A barcode reader on the side of an instrument needs a body that holds its scan engine and aims it. 60 are made a year.

Datum: the middle of the face toward the instrument; heights up, depths away from it.

- The label's middle is 86.6 mm in front of the face, 4.4 mm below the datum and 15.5 mm to the side, toward the instrument's front (-y in the program).
- Engine: body 21.5 × 11.5 mm, reaching 9.5 mm behind its ears; M2 screws 29 mm apart; ears, lens and screw heads need 3.8 mm in front of its seat.
- A clear pane, 1.5 mm thick, closes the front.
- A bracket covers the face below -5. Through it come two M3 screws at ±20 mm, 17 mm below the datum, reaching 5.5 mm in, and between them a 2.5 mm cable.
- Two folded covers of 1.5 mm sheet, 65 × 46 mm outside and 16 mm deep, wrap the body. Each end takes M2 screws at depths of 4 and 12 mm, 8.9 and 16.5 mm below the datum.
- Cold, damp air.

The aim must hold without adjustment, so I cut seat, threads and fits in one milled aluminium block.

The bracket takes the lower face, so the engine sits 8.5 mm above the datum, 5.5 mm deep. From there the label is 12.9 mm lower and 92.1 mm away: 8 degrees down. The seat is milled at that tilt. Sideways the engine sits 7 mm toward the label, which leaves 2.8 mm of wall beside the pane. The label's middle stays 8.5 mm off its axis, so the scan line must reach that much past half the label's length. Between seat and pane 4 mm remain for lens and screw heads.

Behind the seat a well of 24 × 13 mm goes 9.8 mm deep for the engine's body. With the tilt its lowest corner lies 16.1 mm in, so the block is 17 mm thick and keeps 0.9 mm there. A slot 6 mm wide leads the cable down to its exit. It is open to the face, and between the pane's pocket, which ends at -1.5, and the bracket at -5 nothing covers it: left empty, a hole of 6 × 3.5 mm would let damp air in behind the pane. So once pane and cable are in, the slot is filled there with neutral-cure silicone, over its full depth of 13 mm and up against the pane's edge. The filling is struck off flush with the face before the bracket goes on, so that the bracket seats flat and the aim holds.

The body is 61.6 × 43 mm, which leaves 0.2 mm at each end for the covers' bends and powder. A rim of 65 × 46 mm, 1 mm thick, finishes their outer edge. The M3 threads are 8 mm deep and the M2 threads in the ends 5.5 mm.

The model, in FreeCAD:

```python
"""Reader frame."""

import FreeCAD as App
import Part
from FreeCAD import Vector

READER_T, READER_L, READER_H = 17, 65, 46
SKIN_T = 1.5
SKIN_R = 1.5
READER_RIM = 1
SEAM_Z = -12.7
SKIN_SCREW_X, SKIN_SCREW_Z, SKIN_TAP = (-12, -4), 3.8, 5.5
FRAME_IN = SKIN_T + 0.2  # the frame's ends leave room for the skins' bends and two coats of powder
ENGINE_Y = -7
ENGINE_Z = 8.5
ENGINE_EARS = 29
ENGINE_TILT = 8  # it looks down to the height of the label's middle, and out of the glare of label and pane
PANE, LEDGE, WELL = (1.5, 42, 20), (5.5, 36, 15), (9.8, 24, 13)  # pockets: depth (the well's from the ledge), length, height
POCKET_R, DUCT_W, DUCT_DEPTH, ENGINE_TAP = 3, 6, 13, 6
MOUNT_Y = 20
MOUNT_Z = -17
MOUNT_TAP = 8
LEFT = Vector(-1, 0, 0)
FRONT = Vector(0, -1, 0)
BACK = Vector(0, 1, 0)
MOUNTS = (-MOUNT_Y, MOUNT_Y)
ENGINE_SEAT = App.Placement(Vector(-LEDGE[0], ENGINE_Y, ENGINE_Z), App.Rotation(Vector(0, 1, 0), ENGINE_TILT))  # in the reader's frame; x is the line of sight


def rounded_block(x, depth, long, high, radius):
    """A block from x to x + depth, centred on the x axis, with its four edges along x rounded."""
    block = Part.makeBox(depth, long, high, Vector(x, -long / 2, -high / 2))
    edges = [e for e in block.Edges if abs(e.tangentAt(e.FirstParameter).x) > 0.9]
    return block.makeFillet(radius, edges)


def duct_outline():  # the cable's way down from the engine; filled with silicone between pane and bracket
    r = DUCT_W / 2
    top_right, top_left = Vector(0, r, ENGINE_Z), Vector(0, -r, ENGINE_Z)
    bottom_left, bottom_right = Vector(0, -r, MOUNT_Z), Vector(0, r, MOUNT_Z)
    return Part.Face(Part.Wire([
        Part.Arc(top_right, Vector(0, 0, ENGINE_Z + r), top_left).toShape(),
        Part.LineSegment(top_left, bottom_left).toShape(),
        Part.Arc(bottom_left, Vector(0, 0, MOUNT_Z - r), bottom_right).toShape(),
        Part.LineSegment(bottom_right, top_right).toShape(),
    ]))


def skin_screws(side):
    """The four screws above (1) or below (-1) the seam."""
    return [
        Part.makeCylinder(1, SKIN_TAP, Vector(x, way.y * (READER_L / 2 - FRAME_IN), SEAM_Z + side * SKIN_SCREW_Z), way * -1)
        for way in (FRONT, BACK) for x in SKIN_SCREW_X
    ]


frame = rounded_block(-READER_T, READER_T, READER_L - 2 * FRAME_IN, READER_H - 2 * SKIN_T, SKIN_R)
rim = rounded_block(-READER_T, READER_RIM, READER_L, READER_H, SKIN_R + SKIN_T)
frame = frame.fuse(rim).removeSplitter()

pane = rounded_block(-PANE[0], *PANE, POCKET_R).translated(Vector(0, ENGINE_Y, ENGINE_Z))
ledge = rounded_block(0, *LEDGE, POCKET_R)
well = rounded_block(-WELL[0], *WELL, POCKET_R)
ears = [Part.makeCylinder(1, ENGINE_TAP, Vector(0, y, 0), LEFT) for y in (-ENGINE_EARS / 2, ENGINE_EARS / 2)]
engine = [shape.transformed(ENGINE_SEAT.toMatrix()) for shape in (ledge, well, *ears)]
duct = duct_outline().extrude(LEFT * DUCT_DEPTH)
mounts = [Part.makeCylinder(1.5, MOUNT_TAP, Vector(0, y, MOUNT_Z), LEFT) for y in MOUNTS]

for tool in (pane, *engine, duct, *mounts, *skin_screws(1), *skin_screws(-1)):
    frame = frame.cut(tool)

result = frame.removeSplitter()
Part.show(result)
```
